- Raises a polyurethane buffer that catches a lift carriage at the end of its travel. Two work at the bottom and two at the top.
- Mounting: M12 threads, in a 25 mm table and in a 16 mm plate that must stay flush underneath.
- Datum: the mounting face. The carriage, or the head plate, is first touched at 99 mm.
- Buffer: 40 across, 60 high, M8 stud 9 long. It gives 22 mm at full speed.
- A folded bellows beside it needs 75 mm and must never be crushed.
- Peak push: about 12 kN.
- Four to a machine, so 240 a year. Fitted with an ordinary spanner.

A buffer alone would squeeze down to 38 mm and let the carriage crush the bellows. The post adds 39 mm: first touch comes at 99, and at full squeeze 39 + 60 - 22 = 77 mm remain, just over the 75 that the folds need.

I make it from 30 mm hexagon bar, so the spanner flats come free and the lathe only has to turn down one end. C45 is more than enough: 12 kN on some 730 mm² is 16 MPa.

The M12 stud is 16 long, so it ends flush in the thinner plate. A 4 mm relief of 9.4 mm diameter behind the thread lets the shoulder seat flat, and the shoulder, not the thread, takes the blow. The other end is tapped M8, 16 deep. One length serves both ends of travel.

The model, in CadQuery:

```python
"""Buffer post."""

import math

import cadquery as cq

SIDES = (-1, 1)
LIFT_STROKE = (-275, 1525)
OVERTRAVEL = 15
LIFT_RANGE = (LIFT_STROKE[0] - OVERTRAVEL, LIFT_STROKE[1] + OVERTRAVEL)
BUFFER = (40, 60, 8, 9)  # diameter, height and stud
TABLE_TOP = 365
POST_AF = 30
POST_STUD = 16
POST_RELIEF = (9.4, 4)
CARRIAGE_Z = 975
CARRIAGE = (15, 300, 410)
STRIKER_T = 16
CARRIAGE_ENDS = [CARRIAGE_Z + side * (CARRIAGE[2] / 2 + STRIKER_T) for side in SIDES]
POST_H = CARRIAGE_ENDS[0] + LIFT_RANGE[0] - TABLE_TOP - BUFFER[1]


def turned(*corners):
    """A solid of revolution about z through corners (diameter, z)."""
    return (
        cq.Workplane("XZ")
        .polyline([(d / 2, z) for d, z in corners])
        .close()
        .revolve(360, (0, 0), (0, 1))
    )


core, relief = POST_RELIEF
stud = turned((0, -POST_STUD), (core, -POST_STUD), (12, (12 - core) / 2 - POST_STUD), (12, -relief), (core, -relief), (core, 0), (0, 0))
post = (
    cq.Workplane("XY")
    .polygon(6, POST_AF / math.cos(math.pi / 6))
    .extrude(POST_H)
    .union(stud)
    .faces(">Z")
    .workplane(origin=(0, 0, POST_H))
    .hole(8, 16)
)

result = post
```
